- What the customer's finger touches to compare two sounds on a listening head.
- Datum: top of the switch's stem at rest; z runs outward.
- Switch: stem 3.8 mm square, free for 3.7 mm below the datum; body under it 12 mm square. It travels 0.3 mm at 2.5 N and returns by itself.
- Front wall: from z = 9.35 to 13.35, with an opening 10.8 mm square and corners of 1.2 mm radius, centred on the stem.
- Switch and wall come together from behind, with this part already on the stem.
- Behind the wall, 7 mm is free to each side of the axis and 9 mm above and below.
- Must stand a little proud when pressed, and must not come out when a fingernail pulls at it.
- White; 150 a year.

A visible face and a small yearly number suit a PLA print laid face down: the side that shows takes the smooth surface of the bed.

The cap is 10 mm square, which leaves 0.4 mm all round in the opening. It stands 1.6 mm proud, and 1.3 mm when pressed.

A pocket 3.75 mm square and 2.5 mm deep presses onto the stem. Its rim stays 1.2 mm above the switch body, more than the 0.3 mm travel.

That light press fit would not resist a fingernail. Two lugs, 6 mm wide, therefore reach 1.5 mm out above and below, behind the wall, and the wall stops them. Their outer ends slope at 45°, so they print without support in this position. The front edges have a 0.4 mm chamfer.

The model, in CadQuery:

```python
"""Button cap. z = 0 is the top of the switch's stem."""

import cadquery as cq

BASE_FRONT = 65
BASE_WALL = 4
PCB_T = 1.6
WINDOW_BEVEL = 1.8
WINDOW_LAND = 0.6
GLASS_SEAT_Y = BASE_FRONT - WINDOW_BEVEL - WINDOW_LAND
GLASS = (55.2, 40.1, 3.8)
GASKET_FITTED = 1.35
MODULE_Y = GLASS_SEAT_Y - GASKET_FITTED - GLASS[2]  # the front of the display's board
HEADER_BASE = 2.5
HEADER_H = 8.5
HEADER_GAP = 0.5
CONTROL_Y = MODULE_Y - PCB_T - HEADER_BASE - HEADER_GAP - HEADER_H  # the front of the control board
SWITCH_STEM = 3.8
SWITCH_TOP = 7.3
CAP_W = 10
CAP_PROUD = 1.6
CAP_GRIP = 2.5
CAP_LUG = (6, 1.5)  # two lugs behind the wall keep the cap on its stem

top = BASE_FRONT + CAP_PROUD - CONTROL_Y - SWITCH_TOP
wide, reach = CAP_LUG
ramp = top - CAP_PROUD - BASE_WALL
side = CAP_W / 2

lugs = (
    cq.Workplane("YZ")
    .polyline([
        (side + reach, -CAP_GRIP),
        (side + reach, ramp - reach),
        (side, ramp),
        (-side, ramp),
        (-side - reach, ramp - reach),
        (-side - reach, -CAP_GRIP),
    ])
    .close()
    .extrude(wide / 2, both=True)
)

stem = (
    cq.Workplane("XY", origin=(0, 0, -CAP_GRIP))
    .rect(SWITCH_STEM - 0.05, SWITCH_STEM - 0.05)
    .extrude(CAP_GRIP)
)

cap = (
    cq.Workplane("XY", origin=(0, 0, -CAP_GRIP))
    .rect(CAP_W, CAP_W)
    .extrude(top + CAP_GRIP)
    .edges("|Z")
    .fillet(1)
    .faces(">Z")
    .edges()
    .chamfer(0.4)
    .union(lugs)
    .cut(stem)
)

result = cap
```
